Background: while a robot swings a filled bag about, a guided air cylinder presses the bag down onto the fingers that carry it. This part is the foot that touches the bag.
- Cylinder end: a flat steel yoke, 60 along the bag and 146 across it, with four M8 threads at ±22 along and ±33 across.
- Force: 1,178 N, spread over a soft bag of 600 x 350.
- The jaws' levers, as they swing, leave 208 free across the bag, at the height where the foot rests when lifted.
- Paper and woven bags must not be cut or caught, also when the foot comes down on a full one.
- Dust and moisture. Its weight counts against the payload.
- Number: 1,000 a year.

A long foot spreads the force, so I make it 500 long, and 184 wide to pass between the levers with 12 mm on each side. It then sticks out 220 beyond the yoke at both ends. With 1,178 / 500 = 2.36 N/mm, the bending beside the yoke is 57 N m.

A flat 3 mm sheet would see 57,000 / 276 = 207 MPa there, more than 5052-H32 yields at. Turning both long edges up to a height of 25 makes it a shallow channel, and the stress falls to about 56 MPa. The same folds, of radius 6 inside, turn the long cut edges away from the bag. The two short ends stay flat, and the bag reaches 50 beyond each of them, so square edges there would press into it. Deburring alone leaves a corner that can cut or catch paper, so the blank's whole cut edge is milled to a full round of radius 1.5 before it is folded: that rounds both ends, also where they run up the folds. The corners of the blank are rounded to 10.

5052 bends at this radius without cracking and needs no paint. Four 9 mm holes match the yoke. The screws go in from the bag's side, so they must be M8 button heads, which are round and stand out only 4.4. The work is one laser cut, the rounding of its edge and two folds.

The part in CadQuery (millimetres):

```python
"""Press plate."""

import cadquery as cq

CLEAR = {3: 3.4, 4: 4.5, 5: 5.5, 6: 6.6, 8: 9, 10: 11, 12: 13.5, 16: 17.5, 24: 25}
SIDES = (-1, 1)

PRESS_HOLES = [(a * 22, b * 33) for a in SIDES for b in SIDES]
PRESS_PLATE = (500, 184, 25)
PRESS_PLATE_T = 3
PRESS_PLATE_EDGE = 1.49  # a full round of 1.5, less the hair of flat that a fillet needs

(long, wide, high), t = PRESS_PLATE, PRESS_PLATE_T
radius = 2 * t

inside = (
    cq.Workplane("XY", origin=(0, 0, t))
    .box(long, wide - 2 * t, high, centered=(True, True, False))
    .edges("|X and <Z")
    .fillet(radius)
)

result = (
    cq.Workplane("XY")
    .box(long, wide, high, centered=(True, True, False))
    .edges("|X and <Z")
    .fillet(radius + t)
    .cut(inside)
    # the flanges' corners
    .edges("|Y and >Z")
    .fillet(10)
    # from the two ends it runs on round the whole cut edge
    .edges("|Y")
    .edges(">>Z[0] or >>Z[1]")
    .fillet(PRESS_PLATE_EDGE)
    .copyWorkplane(cq.Workplane("XY", origin=(0, 0, t)))
    .pushPoints(PRESS_HOLES)
    .hole(CLEAR[8])
)
```
